A small stepper motor hangs under a metal foot on a rotating welding head. It needs a guard against knocks and hoses, which also carries the motor's cable socket.

Datum is the motor's axis and the top of the foot. The foot reaches 17.6 mm left, 22.4 mm right, 25.4 mm forward and 17.5 mm down. Under it lies a 9 mm plate, no wider than the foot, and then the motor. The motor is 35 mm square and ends 54.5 mm down. The rotor's face is 29 mm behind the axis. A cover plate takes the top 7.5 mm of the foot's front.

The foot's left side has M3 threads 13 mm down, 7.5 and 20.5 mm forward. The socket, 9.5 mm thick, stands upright on the guard's front, 2.65 mm right of the axis. Two saddles hold it, each with two M3 screws 20 mm apart, 37.5 and 48 mm down. Its leads leave at the bottom and must reach the motor.

The motor gets warm in use. 120 a year.

The rotor already closes the back, so three walls are enough: a U of 1.5 mm sheet, 43.5 mm wide, 54 mm deep and 45.5 mm high. It is laser-cut and bent twice, with an inner radius of 1.5 mm. 5052 aluminium bends well at that radius and adds little mass to the rotor.

Inside, the U is 40.5 mm wide, so it slides over the 40 mm foot from the front. Two screws in the left wall hold it. The top edge lies 8.5 mm down, 1 mm below the cover plate.

Warm air leaves through slots 2 mm wide. Each side wall has twelve, of which eight lie beside the motor. On the left the motor stands only 0.1 mm from the wall and all but shuts those eight, so the air leaves mainly on the right, where the gap is 5.4 mm, and at the front. The front has four at its top, of which the upper two lie over the foot. The lower front stays whole for the four saddle holes. The bottom is open, so the socket's leads turn in there without a hole or a grommet. The motor's last 0.5 mm stands out below, which does no harm.

CAD program (FreeCAD, mm):

```python
"""Motor guard. The leads from the socket's tail enter its open bottom.

The origin lies in the top of the foot, 14.4 mm to the right of the motor's axis; y runs to the back, z up.
"""

import FreeCAD as App
import Part
from FreeCAD import Vector

UP = Vector(0, 0, 1)
FRONT = Vector(0, -1, 0)
BACK = Vector(0, 1, 0)
LEFT = Vector(-1, 0, 0)
RIGHT = Vector(1, 0, 0)


def on_face(y, points):
    return [Vector(x, y, z) for x, z in points]


CLEARANCE = {2: 2.4, 2.5: 2.9, 3: 3.4, 4: 4.5, 5: 5.5, 6: 6.6}
GUARD_X, GUARD_Y, GUARD_Z, GUARD_T = (-33.5, 10), (-27, 27), (-54, -8.5), 1.5
GUARD_MIDDLE = sum(GUARD_X) / 2
GUARD_SCREWS = [(-7.5, -13), (-20.5, -13)]
SADDLE_Z = (-37.5, -48)
SADDLE_PITCH = 20


def block(x, y, z, radius):
    """A box over the ranges x, y and z, with its two upright front edges rounded."""
    box = Part.makeBox(x[1] - x[0], y[1] - y[0], z[1] - z[0], Vector(x[0], y[0], z[0]))
    edges = [e for e in box.Edges if abs(e.CenterOfMass.y - y[0]) < 0.01 and e.BoundBox.ZLength > 1]
    return box.makeFillet(radius, edges)


def slot(middle, along, length, width, way, depth):
    """A level slot with round ends, extruded along way."""
    end = along * (length / 2)
    straight = along * ((length - width) / 2)
    rise = UP * (width / 2)
    a, b = middle - straight - rise, middle + straight - rise
    c, d = middle + straight + rise, middle - straight + rise
    wire = Part.Wire([
        Part.LineSegment(a, b).toShape(),
        Part.Arc(b, middle + end, c).toShape(),
        Part.LineSegment(c, d).toShape(),
        Part.Arc(d, middle - end, a).toShape(),
    ])
    return Part.Face(wire).extrude(way * depth)


def holes(points, way, d, depth):
    """Holes from a face that looks along way."""
    return [Part.makeCylinder(d / 2, depth, p, way * -1) for p in points]


def saddle_holes():
    return [(GUARD_MIDDLE + side * SADDLE_PITCH / 2, z) for z in SADDLE_Z for side in (-1, 1)]


(left, right), (front, back), (bottom, top) = GUARD_X, GUARD_Y, GUARD_Z
t = GUARD_T
guard = block(GUARD_X, GUARD_Y, GUARD_Z, 2 * t)
guard = guard.cut(block((left + t, right - t), (front + t, back), GUARD_Z, t))

cuts = [slot(Vector(GUARD_MIDDLE, front + t, top - 3.2 - 5.2 * k), RIGHT, 27, 2, FRONT, t) for k in range(4)]
cuts += [slot(Vector(left, y, top - 10 - 5.8 * k), BACK, 14, 2, RIGHT, right - left) for y in (-11, 11) for k in range(6)]
cuts += holes(on_face(front, saddle_holes()), FRONT, CLEARANCE[3], t)
cuts += holes([Vector(left, y, z) for y, z in GUARD_SCREWS], LEFT, CLEARANCE[3], t)
guard = guard.cut(cuts)

result = guard
Part.show(result)
```
